Four of these uprights hold the shoulder plate of a reception robot above its middle deck.
- The deck's top face is the datum; the shoulder plate's underside lies 500 mm above it. Both plates are 5 mm thick and have one 6.6 mm hole on each upright's axis.
- The uprights stand at x ±150, y -55 and x ±120, y 100 mm.
- A 260 x 150 mm electrical panel is fixed to the back of the rear two, centred 240 mm up. Its height must be adjustable, and it is fitted after the uprights are in place.
- A visitor may push the robot with 60 N near the upper plate, from any side.
- 400 a year, indoors.

Two plates 500 mm apart and a panel whose height may shift suggest a bar with slots along it. I take 20 x 20 mm slot profile in 6063-T6, sawn to 500 mm. Its slots accept M4 nuts at any height, so the posts need no cross holes for the panel.

The profile's core hole is 5 mm, the tapping size for M6, so each end is simply tapped 14 mm deep. An M6 x 16 screw through the 5 mm plate engages 11 mm.

A 60 N push puts 15 N on each post. Held at both ends it sees 15 × 250 = 3.75 N·m there, which pulls on the screw with 3,750 / 10 = 375 N, little for an M6. The square-sawn end faces keep the plates parallel, so all four posts must be cut to one stop.

CAD program (build123d, mm):

```python
"""High post."""

from build123d import *

PLATE = 5
MID_Z = 355
TOP_Z = 860
POST, POST_LIP = 20, 1.8  # 20 x 20 slot profile, slot 6
PITCH = {3: 0.5, 4: 0.7, 5: 0.8, 6: 1, 8: 1.25}  # ISO metric coarse
UP, DOWN = (0, 0, 1), (0, 0, -1)
HUNG = (Align.CENTER, Align.CENTER, Align.MAX)


def at(x, y, z, way=UP, across=None):
    """A place whose z points along `way`."""
    return Plane((x, y, z), across or ((0, 1, 0) if abs(way[0]) > 0.9 else (1, 0, 0)), way).location


def sink(places, d, depth, above=0):
    """Holes in the part at hand, from each place inward."""
    with Locations(*(place * Pos(0, 0, above) for place in places)):
        Cylinder(d / 2, depth + above, align=HUNG, mode=Mode.SUBTRACT)


def post_section():
    lip = POST / 2 - POST_LIP
    side = [(4.4, -3.4), (6.4, -5.4), (lip, -5.4), (lip, -3.1), (11, -3.1)]  # of a slot
    with BuildSketch() as section:
        RectangleRounded(POST, POST, 1.5)
        with PolarLocations(0, 4):
            Polygon(*side, *[(x, -y) for x, y in side[::-1]], align=None, mode=Mode.SUBTRACT)
        Circle((6 - PITCH[6]) / 2, mode=Mode.SUBTRACT)
    return section.sketch


POST_THREAD = 14
below = MID_Z
above = TOP_Z

long = above - below - PLATE
with BuildPart() as bar:
    extrude(post_section(), long)
    sink([at(0, 0, long), at(0, 0, 0, DOWN)], 6, POST_THREAD)

result = bar.part
```
